The outer wings of a cargo drone come off for transport. Each slides onto a joiner tube that stays in the aircraft, and this piece receives the joiner.

Datum: the joiner's bend point, measured outward along the wing.

- Joiner: 34.925 mm outside diameter, straight from 15 to 250.
- An M4 screw from below locks the wing into the joiner at 200.
- A thinner spar, a 25.4 mm tube on the same axis, begins at 340 and carries the rest of the wing. Two bushes, 34.9 mm outside and 25 long, are glued between it and this piece, at 340 to 365 and 495 to 520.
- Bending at 2.5 g: 265 N m at the datum, 175 at 250 and about 115 at 520.
- Room between the wing skins: 44 mm at 520.
- The wing must slide on by hand without rattling.
- Salt air.
- 60 a year.

A drawn tube has, at its nominal size, the bore this joint needs, so the piece is 7075-T6 tube, 38.1 × 1.5 mm, sawn to length. Its 35.1 mm bore leaves 0.175 mm over the joiner, enough to slide by hand. But a wall tolerance of about 0.1 mm shifts the bore by 0.2, more than the whole gap. So each length is tried on its joiner before it is drilled, and one that binds or rattles is set aside.

It starts at 20, just past the joiner's bend, and so engages 230 mm of it. It ends at 520, which gives 180 mm of overlap with the thinner spar.

From 250 to 340 it carries the wing alone. There 175 N m on a modulus of 1,520 mm³ gives 115 MPa, under a quarter of yield.

The only machining is one 4.5 mm hole through the lower wall at 200, for the lock screw. It lies where the joiner fills the tube and shares the load. At 38.1 mm the tube still fits between the skins at its outer end.

7075-T6 pits in salt air, and a bare tube would do so out of sight inside the wing. So it is anodised inside and out after drilling, 10 µm thick and sealed, with a cathode run through the bore so that the film reaches its middle. That takes only about 0.01 mm from the bore and leaves 0.165 over the joiner; each tube is then tried on its joiner once more. Epoxy holds poorly on a sealed film, so the film is sanded off where the two bushes and the wing's ribs are glued, just before gluing; there the glue covers the metal.

The part in OpenSCAD (millimetres):

```openscad
// Root spar. Its z axis runs outward along the wing from the joiner's bend, and -y is down.

$fn = 96;

CLEAR_4 = 4.5;  // ISO 273 medium
SPAR_D = 38.1;
SPAR_WALL = 1.5;
ROOT_SPAR = [20, 520];  // the tube's two ends, from the joiner's bend
LOCK_AT = 200;
ACROSS = [90, 0, 0];  // turns a hole's axis to -y, down in the wing

// A round boss or hole from z0 to z1.
module disc(d, z0, z1) {
    translate([0, 0, z0])
        cylinder(d = d, h = z1 - z0);
}

module tube(d, wall, z0, z1) {
    eps = 0.1;
    difference() {
        disc(d, z0, z1);
        disc(d - 2 * wall, z0 - eps, z1 + eps);
    }
}

// Anodised inside and out after drilling, 0.01 thick and sealed; sanded bare only where bushes and ribs are glued.
difference() {
    tube(SPAR_D, SPAR_WALL, ROOT_SPAR[0], ROOT_SPAR[1]);
    translate([0, 0, LOCK_AT])
        rotate(ACROSS)
            disc(CLEAR_4, 0, SPAR_D);
}
```
